This part surrounds four propellers, holds the battery and carries the electronics of a 52 g quadcopter. Datum: floor z = 0 at the craft's centre, y to the rear.

- Rotor axes: x, y = ±28.3. Blades sweep 41 mm; tips at z 13.5 to 15. Hubs, 8.4 mm across, reach down to z 9.7.
- Four grommets rest at z 20.5, 18.03 mm from the centre on the x and y axes. Their necks are 2.9 × 0.7 mm. Thread-forming M1.6 screws pass through them down to z 15.8.
- Battery: 17 × 7 mm to 18 × 7.5 mm, underside at z 1, front end at y -27, inserted from the rear. It pushes forward with 4.4 N in a knock.
- A foam pad, 14.5 × 11.5 × 4 mm, hangs from z 11 over the battery, centred on the datum with its long side across, and must stay in when the battery is out.
- Video board: underside at z 17.5, two M1.4 × 4 thread-forming screws at x ±4.5, y 0.
- Walls and furniture hit this part first.
- 5,000 a year.

Walls will hit this part, so it should bend and spring back. I mould it in polypropylene, in one piece that draws straight up and down.

The rings are 0.8 mm thick, and thicker underneath on their inner arcs. They open from a 44 mm throat, 1.5 mm clear of the blade tips, to 49.4 mm at the lip. Links and webs join them. A ring is only a bumper: a hard knock will push it into the blades.

The battery runs through two straps, with a roof between them. The roof ends where the straps begin, so neither needs a slide. The straps flare at the rear as a lead-in. A keel carries the front stop. A rim grips the pad 0.3 mm a side. Rim, keel and two ribs end at z 8.6, just above the thickest battery, and keep it from rocking into the blades.

The rim's outside measures 13 mm along the craft, flush with the roof's ends and with square outer corners, so that the upper mould half forms those two faces. With the 0.9 mm wall of its sides all round, the rim would stop 0.15 mm short of the roof's ends, which would leave the lower half a steel fin less than 0.5 mm thick and 2.4 mm high beside each strap. Round outer corners would thin the steel to an edge there too.

The 4.8 mm posts have a 3 mm seat for the grommet's neck over a 1.3 mm pilot hole, which gives the screw about 4 mm of thread.

CAD program (build123d, mm):

```python
"""Guard."""

import math
from build123d import *

WHEELBASE = 80
ARM_L = WHEELBASE / 2
MOTOR_XY = ARM_L / math.sqrt(2)
STACK_SQUARE = 25.5  # the whoop board standard, set corner forward
STACK_R = STACK_SQUARE / math.sqrt(2)
STACK = [(0, -STACK_R), (STACK_R, 0), (0, STACK_R), (-STACK_R, 0)]
ROTORS = {  # side, end, hand seen from above (1 anticlockwise), angle of a blade
    "front right": (-1, -1, -1, -54),
    "front left": (1, -1, 1, -15),
    "rear left": (1, 1, -1, -26),
    "rear right": (-1, 1, 1, 56),
}
DRAFT = 1
RING_Z, RING_H = 13, 4.5
RING_TOP = RING_Z + RING_H
POST_TOP = 20.5
NECK_D = 3
NECK_H = 0.7
THROAT_R, MOUTH_R, RING_WALL, LIP_R, LIP_H = 22, 24.7, 0.8, 25.5, 0.5
RING_BELLY = 0.5  # how far the bell mouth bulges from a cone
LINK_AT, LINK_BOW, LINK_HALF, LINK_T, LINK_H = 40.3, 2.2, 11, 1, 3.5
FIN_X, FIN_END, FIN_T = 24.5, 56.3, 1.5
WEB_T, WEB_L, OUTER_WEB_AT, POST_WEB_T = 1.2, 18, 23, 2.4
POST_D, PILOT_D, PILOT_DEEP, LEAD_IN = 4.8, 1.3, 5.6, 0.3
CRADLE_W, CRADLE_L, CRADLE_FLOOR, CRADLE_WALL, CRADLE_R, STRAP_W = 18.2, 21, 1, 1.4, 0.4, 4  # a bay for stick cells up to 18 x 7.5
FLARE, FLARE_L = 0.6, 1.5  # the lead-in at the rear edge of each strap
ROOF_Z, ROOF_T, RIM_T, PAD_SQUEEZE = 11, 1, 0.9, 0.6  # the roof between the straps carries the pad, squeezed into a rim
HEADROOM_Z, BUMPER_W, BUMPER_T, BUMPER_R = 8.6, 10, 2, 0.6  # rim, keel and bumpers end at this height and keep the cell from the blades
KEEL_T, KEEL_FLAT, KEEL_NOSE, KEEL_NOSE_Z = 1.4, 23.6, 29.6, 10.5  # the keel carries the cell's front stop
STOP_W, STOP_T, STOP_Z = 4.4, 1.2, 4
STAY_W, STAY_L = 2.4, 5
BELT_WALL, BELT_REACH = 1.8, 49  # the rings are thicker underneath between the links
VIDEO_SCREW_X = 4.5
VIDEO_BOSS_D = 3.2
VIDEO_PILOT_D = 1.15
VIDEO_PILOT_DEEP = 4.7
CELL = (17, 61, 7)
CELL_FRONT = -27
CELL_END_R = 1.2
CELL_PAD, CELL_PAD_R = (14.5, 11.5, 4), 3


def rounded(corners):
    """A polygon through (x, y, corner radius)."""
    turn = sum(a[0] * b[1] - a[1] * b[0] for a, b in zip(corners, corners[1:] + corners[:1]))
    with BuildSketch() as shape:
        with BuildLine():
            Polyline(*[c[:2] for c in corners[:: 1 if turn > 0 else -1]], close=True)
        make_face()
        for x, y, r in corners:
            if r:
                fillet(shape.vertices().sort_by_distance((x, y, 0))[0], r)
    return shape.sketch


def both_sides(half):
    """A symmetric outline from its right half."""
    return half + [(-x, *rest) for x, *rest in reversed(half) if x]


def turned(profile):
    """A solid of revolution about z from (radius, z) corners."""
    with BuildPart() as part:
        with BuildSketch(Plane.XZ):
            with BuildLine():
                Polyline(*profile, close=True)
            make_face()
        revolve(axis=Axis.Z)
    return part.part


MOTOR_PLACES = [(side * MOTOR_XY, end * MOTOR_XY) for side, end, *_ in ROTORS.values()]
STRAP_Y, ROOF_L = (CRADLE_L - STRAP_W) / 2, CRADLE_L - 2 * STRAP_W
LEAN = math.tan(math.radians(DRAFT))
BAY_TOP_W = CRADLE_W + 2 * (RING_TOP - CRADLE_FLOOR) * LEAN


def bell_mouth(low_r, high_r, top, lip):
    """The solid inside a bell mouth that opens upward, with an upright lip."""
    with BuildPart() as part:
        with BuildSketch(Plane.XZ):
            with BuildLine():
                ThreePointArc((low_r, RING_Z), ((low_r + high_r) / 2 - RING_BELLY, (RING_Z + top - lip) / 2), (high_r, top - lip))
                Polyline(*[(high_r, top - lip)] * bool(lip), (high_r, top), (0, top), (0, RING_Z), (low_r, RING_Z))
            make_face()
        revolve(axis=Axis.Z)
    return part.part


def ring_bore():
    return bell_mouth(THROAT_R, MOUTH_R, RING_TOP, 0)


def bay_section(y, floor, wider=0):
    """The room between the cradle's walls at y, down to that floor."""
    half = BAY_TOP_W / 2 + wider
    return Plane.XZ.offset(-y) * rounded(both_sides([(half - (RING_TOP - floor) * LEAN, floor, CRADLE_R), (half, RING_TOP, 0)]))


def cradle_room():
    """The room over the roof and inside the two straps, which flare toward the rear."""
    with BuildPart() as room:
        extrude(bay_section(0, ROOF_Z + ROOF_T, FLARE), amount=ROOF_L / 2, both=True)
        for rear in (STRAP_W / 2 + STRAP_Y, STRAP_W / 2 - STRAP_Y):
            loft([bay_section(rear - STRAP_W, CRADLE_FLOOR), bay_section(rear - FLARE_L, CRADLE_FLOOR), bay_section(rear, CRADLE_FLOOR - FLARE, FLARE)], ruled=True)
    return room.part


def bumper():
    """A round-soled rib under a post's web."""
    with BuildPart() as rib:
        with BuildSketch(Plane.XY.offset(RING_Z)):
            Rectangle(BUMPER_W, BUMPER_T)
        extrude(amount=HEADROOM_Z - RING_Z, taper=DRAFT)
        fillet(rib.faces().sort_by(Axis.Z)[0].edges(), BUMPER_R)
    return rib.part


def keel_blank():
    """The keel from the front post to the stop at the cell's nose, up to the rings' lips."""
    stop_y = CELL_FRONT + (RING_TOP - CRADLE_FLOOR - CELL[2] + CELL_END_R) * LEAN
    with BuildPart() as keel:
        with BuildSketch(Plane.XY.offset(RING_TOP)):
            with Locations((0, -KEEL_NOSE)):
                Rectangle(KEEL_T, KEEL_NOSE - STACK_R, align=(Align.CENTER, Align.MIN))
        extrude(amount=HEADROOM_Z - RING_TOP, taper=DRAFT)
        with BuildSketch(Plane.XY.offset(RING_TOP)):
            with Locations((0, stop_y)):
                Rectangle(KEEL_T, KEEL_NOSE + stop_y, align=(Align.CENTER, Align.MAX))
                Rectangle(STOP_W, STOP_T + 2 * (RING_TOP - STOP_Z) * LEAN, align=(Align.CENTER, Align.MAX))
        extrude(amount=STOP_Z - RING_TOP, taper=DRAFT)
    return keel.part


def over_keel():
    """The wedge by which the keel's back falls toward its nose."""
    with BuildPart() as wedge:
        with BuildSketch(Plane.YZ):
            Polygon((-KEEL_FLAT, RING_TOP), (-KEEL_NOSE, RING_TOP), (-KEEL_NOSE, KEEL_NOSE_Z), align=None)
        extrude(amount=STOP_W / 2, both=True)
    return wedge.part


def belts():
    """The thicker inner arcs of the rings."""
    thick = bell_mouth(THROAT_R + BELT_WALL, LIP_R, RING_TOP, LIP_H)
    with BuildPart() as arcs:
        with Locations(*MOTOR_PLACES):
            add(thick)
        with BuildSketch(Plane.XY.offset(RING_TOP)):
            RegularPolygon(BELT_REACH, 4)
        extrude(amount=-RING_H, taper=10 * DRAFT, mode=Mode.INTERSECT)
    return arcs.part


def pilot(d, deep, draft=0):
    """A blind hole down from z = 0, with a lead-in; d is its diameter halfway down."""
    lean = deep / 2 * math.tan(math.radians(draft))
    return turned([(0, 0), (d / 2 + LEAD_IN * 2 / 3, 0), (d / 2 + lean, -LEAD_IN), (d / 2 - lean, -deep), (0, -deep)])


ring, bore = bell_mouth(THROAT_R + RING_WALL, LIP_R, RING_TOP, LIP_H), ring_bore()
top, roof_top, cradle_out = Plane.XY.offset(RING_TOP), ROOF_Z + ROOF_T, BAY_TOP_W + 2 * CRADLE_WALL
with BuildSketch() as link:
    with BuildLine():
        for edge in (LINK_AT - LINK_T / 2, LINK_AT + LINK_T / 2):
            ThreePointArc((edge + LINK_BOW, -LINK_HALF), (edge, 0), (edge + LINK_BOW, LINK_HALF))
        for y in (-LINK_HALF, LINK_HALF):
            Line((LINK_AT + LINK_BOW - LINK_T / 2, y), (LINK_AT + LINK_BOW + LINK_T / 2, y))
    make_face()
with BuildPart() as guard:
    # Keel with the cell's front stop
    add(keel_blank())
    add(over_keel(), mode=Mode.SUBTRACT)
    # Cradle: two rails with the roof between them, two straps, and a stay to each ring
    with BuildSketch(top):
        Rectangle(cradle_out, CRADLE_L)
    extrude(amount=ROOF_Z - RING_TOP, taper=DRAFT)
    with BuildSketch(top):
        with Locations((0, STRAP_Y), (0, -STRAP_Y)):
            Rectangle(cradle_out, STRAP_W)
    extrude(amount=-RING_TOP, taper=DRAFT)
    with BuildSketch(top):
        with PolarLocations(ARM_L - THROAT_R - STAY_L / 2, 4, start_angle=45):
            Rectangle(STAY_L, STAY_W)
    extrude(amount=-LINK_H, taper=DRAFT)
    add(cradle_room(), mode=Mode.SUBTRACT)
    # Rim round the cell's pad, square outside and flush with the roof's ends, which the upper mould half forms
    with BuildSketch(Plane.XY.offset(ROOF_Z)):
        Rectangle(CELL_PAD[0] + 2 * RIM_T - PAD_SQUEEZE, ROOF_L)
        RectangleRounded(CELL_PAD[0] - PAD_SQUEEZE, CELL_PAD[1] - PAD_SQUEEZE, CELL_PAD_R - PAD_SQUEEZE / 2, mode=Mode.SUBTRACT)
    extrude(amount=HEADROOM_Z - ROOF_Z)
    # Cross bar with the video transmitter's bosses
    with BuildSketch(Plane.XY.offset(roof_top)):
        Rectangle(cradle_out - CRADLE_WALL / 2, WEB_T)
    extrude(amount=RING_TOP - roof_top, taper=DRAFT)
    with BuildSketch(Plane.XY.offset(roof_top)):
        with GridLocations(2 * VIDEO_SCREW_X, 0, 2, 1):
            Circle(VIDEO_BOSS_D / 2)
    extrude(amount=RING_TOP - roof_top, taper=DRAFT)
    # Rings, the links and webs between them, and the rear fins
    with Locations(*MOTOR_PLACES):
        add(ring)
    add(belts())
    with BuildSketch(top):
        with PolarLocations(0, 4):
            add(link.sketch)
        with PolarLocations(OUTER_WEB_AT, 4):
            Rectangle(WEB_T, WEB_L)
        with Locations((FIN_X, FIN_END), (-FIN_X, FIN_END)):
            Rectangle(FIN_T, FIN_END - MOTOR_XY - THROAT_R + RING_WALL, align=(Align.CENTER, Align.MAX))
    extrude(amount=-LINK_H, taper=DRAFT)
    with BuildSketch(top):
        with PolarLocations(STACK_R, 4):
            Rectangle(POST_WEB_T, WEB_L)
    extrude(amount=-RING_H, taper=DRAFT)
    with Locations(*MOTOR_PLACES):
        add(bore, mode=Mode.SUBTRACT)
    # Bumpers over the cell's two ends
    with Locations(STACK[0], STACK[2]):
        add(bumper())
    # Posts, each with a seat for a grommet's neck over its pilot hole
    with BuildSketch(top) as posts:
        with Locations(*STACK):
            Circle(POST_D / 2)
    extrude(posts.sketch, amount=POST_TOP - RING_TOP, taper=DRAFT)
    extrude(posts.sketch, amount=-RING_H, taper=DRAFT)
    with Locations(*[(x, y, POST_TOP) for x, y in STACK]):
        add(pilot(NECK_D, NECK_H), mode=Mode.SUBTRACT)
        with Locations((0, 0, -NECK_H)):
            add(pilot(PILOT_D, PILOT_DEEP - NECK_H, DRAFT / 2), mode=Mode.SUBTRACT)
    with Locations((VIDEO_SCREW_X, 0, RING_TOP), (-VIDEO_SCREW_X, 0, RING_TOP)):
        add(pilot(VIDEO_PILOT_D, VIDEO_PILOT_DEEP), mode=Mode.SUBTRACT)

result = guard.part
```
